The pressure side of our 63 mm air piston needs a closing disc that also works the end cushion. z = 0 is where it seats on the main disc, which has a 26 mm recess, 2 deep, and holds a 62 mm magnet ring 0.2 below that face.

At the end of the stroke the disc hits the cover's land, a ring from 25.6 to 33.7 mm in diameter, at z = 1.9 with 3,117 N. Outside the land the cover stands back, by only 0.3 near the bore's wall. In the same position the cushion seal's 19.4 mm lip, made for a 20 mm boss, starts at z = 5.1, and the chamber behind it ends at z = 23.4. The seal must close at least 5 mm before the stop.

An M8 x 20 socket screw (head 13 x 8) clamps everything. Its thread starts at z = -2.2 and is 15 deep. Air reaches 1 MPa. We need 4,000 yearly.

Flange, plug and cushion boss share one axis, so the disc is turned from 6061-T6 bar, boss first. Nothing rubs on it but the rubber lip, and it needs no coating.

The flange is 1.9 thick and 62.2 across. It covers the magnet and stays off the bore. It can be thin because the land strikes it close to the middle, where the main disc lies directly behind.

The boss is 20 in diameter and 11.5 long. Its last 3.5 tapers to 18, so it finds the seal without cutting the lip. The taper reaches 19.4 at z = 10.95, so the seal closes 5.8 before the stop.

The screw's head sits in a pocket 14 wide and 8.5 deep, 0.5 below the tip. Its seat at z = 4.9 puts the screw's end at -15.1, 2.1 short of the thread's end. The plug is 25.92 x 1.8, short of the recess floor, so the faces meet first.

CAD program (FreeCAD, mm):

```python
"""Outer piston disc. z = 0 is the flange's face toward the magnet."""

import FreeCAD as App
import Part
from FreeCAD import Vector

EDGE = 0.3
LEAD_IN = 0.5
RIM_D = 62.2
DISC_PILOT_D = 26
DISC_PILOT_L, DISC_PILOT_PLAY = 1.8, 0.08  # short of its floor: the discs seat face to face, right behind the cover's stop
FLANGE_T = 1.9
CUSHION_BOSS_D, CUSHION_BOSS_L = 20, 11.5
CUSHION_NOSE_D, CUSHION_NOSE_L = 18, 3.5
HEAD_POCKET_D, HEAD_POCKET_DEPTH = 14, 8.5
PISTON_HOLE = 8.4

pilot_r, pilot_l, tip = (DISC_PILOT_D - DISC_PILOT_PLAY) / 2, DISC_PILOT_L, FLANGE_T + CUSHION_BOSS_L
points = [(PISTON_HOLE / 2, -pilot_l), (pilot_r - LEAD_IN, -pilot_l), (pilot_r, LEAD_IN - pilot_l), (pilot_r, 0), (RIM_D / 2, 0), (RIM_D / 2, FLANGE_T - EDGE),
          (RIM_D / 2 - EDGE, FLANGE_T), (CUSHION_BOSS_D / 2, FLANGE_T), (CUSHION_BOSS_D / 2, tip - CUSHION_NOSE_L), (CUSHION_NOSE_D / 2, tip),
          (HEAD_POCKET_D / 2, tip), (HEAD_POCKET_D / 2, tip - HEAD_POCKET_DEPTH), (PISTON_HOLE / 2, tip - HEAD_POCKET_DEPTH)]
profile = Part.Face(Part.makePolygon([Vector(r, 0, z) for r, z in points + points[:1]]))
disc = profile.revolve(Vector(0, 0, 0), Vector(0, 0, 1), 360)

result = disc
Part.show(result)
```
